- Presses the flange of a rubber bellows on the back of a steel panel, so that no liquid gets past into a mill's drive.
- Datum: middle of the flange, on the panel's rear face; mm.
- The flange is 82 wide, 56 high and 2 thick, with 5 mm corners. It should be squeezed to 1.7 all round.
- Two M3 studs pass through it, 35 to each side of the middle, and end 10.5 behind the panel. Lock nuts 4 high go on them.
- The bellows rises from the flange, 55.2 × 39.2 outside. From 5 behind the panel it swells, to 58.2 × 44.2 at 8. It moves up to 30 times a second and mustn't rub.
- The part is put on from behind, over the finished bellows.
- Indoors, 5 to 40 °C. 800 a year, two to a mill.

Only two nuts press on this ring, one at each end, yet the long sides between them must squeeze the rubber too. It therefore has to be stiff. I use 3 mm mild steel, laser cut and zinc plated. At half that thickness the sides would bend eight times as far.

Even so, 3 mm doesn't give 1.7 mm all round. Rubber of 50 Shore A, about 2.5 MPa, needs at least 0.15 × 2.5 = 0.38 MPa for this squeeze, or 2 N per mm of a 5.5 mm wide side. Over the window's 59 mm, the side then bows by up to 5 × 2 × 59⁴ / (384 × 210,000 × 12.4) = 0.12 mm, and the ends bend too between nut and corner. Halfway along, the flange stays 1.8 mm thick or more, and I can't count on the squeeze alone to seal there. The fitter therefore lays a 2 mm bead of neutral-cure silicone between flange and panel, on degreased faces, in an unbroken loop where the ring presses, inside the studs. The nuts are tightened while the bead is wet, so that it spreads thin, and it's left to cure before the mill is used. Whoever renews the bellows must scrape off the old bead and lay a new one.

More thickness would bring it beside the moving folds. Seated on the squeezed flange, its rear face is 1.7 + 3 = 4.7 mm behind the panel, and the folds begin to swell at 5 mm. The studs still reach 1.8 mm past their nuts.

The window is 59 × 45 mm. It passes over the widest fold with 0.4 mm at each side, so the fitter needn't fold the rubber through it. Once in place, it stands about 2 mm or more from the bellows' neck.

The outline is that of the flange, which leaves bars 5.5 mm wide above and below and 11.5 mm at the ends. The stud holes are 3.4 mm.

The model, in OpenSCAD:

```openscad
// Boot clamp. z = 0 is its front face, which lies on the squeezed flange,
// 1.7 mm behind the panel's rear face; z points away from the panel.
// The long sides bow, so a bead of silicone goes between flange and panel.

$fn = 96;

clear_3 = 3.4;  // screw hole
boot_flange = [82, 56];
boot_studs = 70;
boot_clamp_t = 3;
boot_window = [59, 45];
eps = 0.01;

module rectangle_rounded(size, r) {
    offset(r = r)
        square([size.x - 2 * r, size.y - 2 * r], center = true);
}

difference() {
    linear_extrude(height = boot_clamp_t)
        rectangle_rounded(boot_flange, 5);

    translate([0, 0, -eps])
        linear_extrude(height = boot_clamp_t + 2 * eps)
            rectangle_rounded(boot_window, 4);

    for (x = [-boot_studs / 2, boot_studs / 2])
        translate([x, 0, -eps])
            cylinder(h = boot_clamp_t + 2 * eps, d = clear_3);
}
```
